- The moving half of the end stop for a robot's base axis. It hangs under the rotating turret and strikes a fixed post.
- Datum: the mouth of its seat, a blind bore of 20 H7, 33 mm deep, in cast aluminium. Its axis is vertical, 124 mm from the axis of rotation.
- The post's top is 7 mm below the datum and its root 45 mm below. The post is meant to bend, and yields at 560 N m about its root.
- The dog must survive that and stay in use.
- The base's top face passes 63 mm below the datum, and a reducer case of 111 mm radius turns beside the dog.
- Grease and dust; 1,500 a year.

Since the post is the part that gives way, the dog must be clearly stronger. It is a plain pin of tempered 42CrMo4, 20 mm thick and 53 mm long.

It reaches 20 mm below the turret and overlaps the post by 13 mm. The worst blow is at the dog's tip, where the post's lever is 45 − 20 = 25 mm: 560 N m / 25 mm = 22 kN. At the seat's mouth that bends the dog with 450 N m, or about 575 MPa, and up to 720 MPa if the post's steel is a quarter stronger. Tempered 42CrMo4 of this size stands about 750 MPa, while mild steel would bend along with the post.

The seat is blind, so a 6 mm hole runs through the pin to let the air out as it is pressed in. It takes less than 1% off the bending strength. The pin is turned, ground 0.04 mm over size for the press fit, and blackened.

The model, in CadQuery:

```python
"""J1 stop dog. The mouth of its seat is z = 0, and z points down, out of the turret."""

import cadquery as cq

LEAD_IN = 0.5
PRESS = 0.04

J1_DOG_D = 20
J1_DOG_SEAT = 33
J1_DOG_REACH = 20

result = (
    cq.Workplane("XY", origin=(0, 0, -J1_DOG_SEAT))
    .circle((J1_DOG_D + PRESS) / 2)
    .extrude(J1_DOG_SEAT + J1_DOG_REACH)
    .faces("|Z")
    .edges()
    .chamfer(LEAD_IN)
    .faces(">Z")
    .workplane()
    .hole(6)  # the hole lets the air out of its seat
)
```
